- Seals the top of a fog chimney that runs up through a liquid tank, where the lid closes over it, and keeps the tank from rattling.
- Everything is centred on the chimney's axis; heights are from the tank's flat top.
- Tank: the chimney's rounded mouth reaches a diameter of 82 mm, where the flat begins. Hand pockets start 62 mm from the axis.
- Lid: its flat underside is 3 mm up, with a central boss 81 mm across that reaches down to 1 mm.
- The lid is held by two light snap catches and comes off for every refill, once or twice a day. The seal must come away with it.
- Fog pressure is up to 400 Pa; the fog carries dilute oxidising disinfectant.
- The tank's top may vary by half a millimetre.
- 50 a year.

The pressure is tiny, so softness matters more than strength: the seal has to follow an uneven moulded top without forcing the catches. Soft EPDM foam does that and stands dilute disinfectant. I take it 4.5 mm thick. In the 3 mm gap it is squeezed by a third, and a half-millimetre error either way still leaves it pressed.

The ring is 84 mm inside, which clears the boss by 1.5 mm all round and starts just outside the chimney's rounded mouth. Outside it is 100 mm, well short of the hand pockets. That makes a band 8 mm wide. A broader one would seal no better and would push harder on the lid.

Self-adhesive backing holds it to the lid, so it lifts off with it. It is laser-cut from sheet, which needs no die for so few pieces.

CAD program (build123d, mm):

```python
"""Lid gasket. Closes the top of the chimney, and holds the tank down."""

import math
from build123d import *

def oblong(u0, u1, v0, v1, r=0):
    return [(u0, v0, r), (u1, v0, r), (u1, v1, r), (u0, v1, r)]


FOAM_T = 4.5
CHIMNEY_D = 66


def outline(points):
    """A closed wire through (u, v) or (u, v, corner radius)."""
    spots, edges = [], []
    for k, (u, v, *r) in enumerate(points):
        p = Vector(u, v)
        if not r or not r[0]:
            spots.append([p])
            continue
        a, b = ((Vector(*points[i % len(points)][:2]) - p).normalized() for i in (k - 1, k + 1))
        half = math.acos(a.dot(b)) / 2
        spots.append([p + a * (r[0] / math.tan(half)), p + (a + b).normalized() * (r[0] / math.sin(half) - r[0]), p + b * (r[0] / math.tan(half))])
    for here, then in zip(spots, spots[1:] + spots[:1]):
        if len(here) == 3:
            edges.append(Edge.make_three_point_arc(*here))
        if (here[-1] - then[0]).length > 1e-6:
            edges.append(Edge.make_line(here[-1], then[0]))
    return Wire(edges)


def turned(profile):
    """A body of revolution about z from (radius, z) or (radius, z, corner radius)."""
    return Solid.revolve(Plane.XZ * Face(outline(profile)), 360, Axis.Z)


def ring(bore, d, start, end):
    return turned(oblong(bore / 2, d / 2, start, end))


with BuildPart() as part:
    add(ring(CHIMNEY_D + 18, CHIMNEY_D + 34, 0, FOAM_T))

result = part.part
```
